Pivot pin for a friction hinge on a hand-held viewer's handle. Distances are from the middle plane of the hinge.

- The handle's steel leaf turns on the pin; its hole is 6.15 mm.
- Near cheek: 1.2 mm sheet, inner face at 3.0 mm, hole 4.15 mm.
- Far cheek: outer face at 4.2 mm, hole 6.15 mm.
- Outside the far cheek sit two disc springs in series, 12.5 x 6.2 x 0.35 mm. Each is 0.8 mm high when free and must end at 0.5 mm, where the pair gives 146 N.
- The pin goes in from the far side and is closed permanently on the near side. Closing must not change the springs' height.
- Room outside each cheek: 5 mm.
- Handled indoors; 30,000 a year.

Closing a plain pin would squeeze the springs by however hard the tool pressed. So this one has a shoulder that seats on the near cheek's inner face and takes that force. Its length then sets the springs: 4.2 + 3.0 + 2 x 0.5 = 8.2 mm.

The shoulder is 6 mm in diameter, a running fit in the leaf. A 4 mm tenon passes through the near cheek and is spun over to a flat tail, 7.2 mm across and 1 mm high. The spring load pulls on the tenon with only 146/12.6 = 12 MPa.

The head is 9 mm across and 1.8 high. It overlaps the springs' 6.2 mm holes by 1.4 mm all round.

C10C is a soft cold-heading steel. It forms head, shoulder and tenon in the header without cutting and still spreads without cracking when spun. It is nickel plated.

The model, in FreeCAD:

```python
"""Pivot rivet. As set, its tenon spun over the near cheek; both cheeks are domed outward by DOME_H.

The head bears on z = 0, 5.2 mm to the far side of the hinge's middle plane; the tail is at -z.
"""

import math

import FreeCAD as App
import Part
from FreeCAD import Vector

BRACKET_T = 1.2
DOME_H = 2
DISC_H = 0.5
LEAF_T = 2
RIVET_TAIL_D, RIVET_TAIL_H = 7.2, 1
RIVET_D = 6
TENON_D = 4
RIVET_HEAD_D = 9
RIVET_HEAD_H = 1.8
CROWN_Y = LEAF_T / 2 + BRACKET_T + DOME_H
SHOULDER_L = 2 * CROWN_Y - BRACKET_T + 2 * DISC_H


def rounded(corners):
    """A face with a radius of its own at each corner."""
    points = [Vector(x, 0, z) for x, z, radius in corners]
    edges = []
    ends = []
    for i, (x, z, radius) in enumerate(corners):
        p = points[i]
        if not radius:
            ends.append((p, p))
            continue
        a = (points[i - 1] - p).normalize()
        b = (points[(i + 1) % len(points)] - p).normalize()
        half = a.getAngle(b) / 2
        reach = radius / math.tan(half)
        start, stop = p + a * reach, p + b * reach
        middle = p + (a + b).normalize() * (radius / math.sin(half) - radius)
        edges.append(Part.Arc(start, middle, stop).toShape())
        ends.append((start, stop))
    for i in range(len(ends)):
        edges.append(Part.LineSegment(ends[i - 1][1], ends[i][0]).toShape())
    return Part.Face(Part.Wire(Part.sortEdges(edges)[0]))


def turned(corners):
    return rounded(corners).revolve(Vector(0, 0, 0), Vector(0, 0, 1), 360)


RIVET_BODY = [(0, RIVET_HEAD_H, 0), (RIVET_HEAD_D / 2, RIVET_HEAD_H, 1.2), (RIVET_HEAD_D / 2, 0, 0), (RIVET_D / 2, 0, 0),
              (RIVET_D / 2, -SHOULDER_L, 0), (TENON_D / 2, -SHOULDER_L, 0)]

crown = -SHOULDER_L - BRACKET_T
end = crown - RIVET_TAIL_H

result = turned([*RIVET_BODY, (TENON_D / 2, crown, 0), (RIVET_TAIL_D / 2, crown, 0), (RIVET_TAIL_D / 2, end + 0.4, 0.3), (RIVET_TAIL_D / 4, end, 8), (0, end, 0)])
Part.show(result)
```
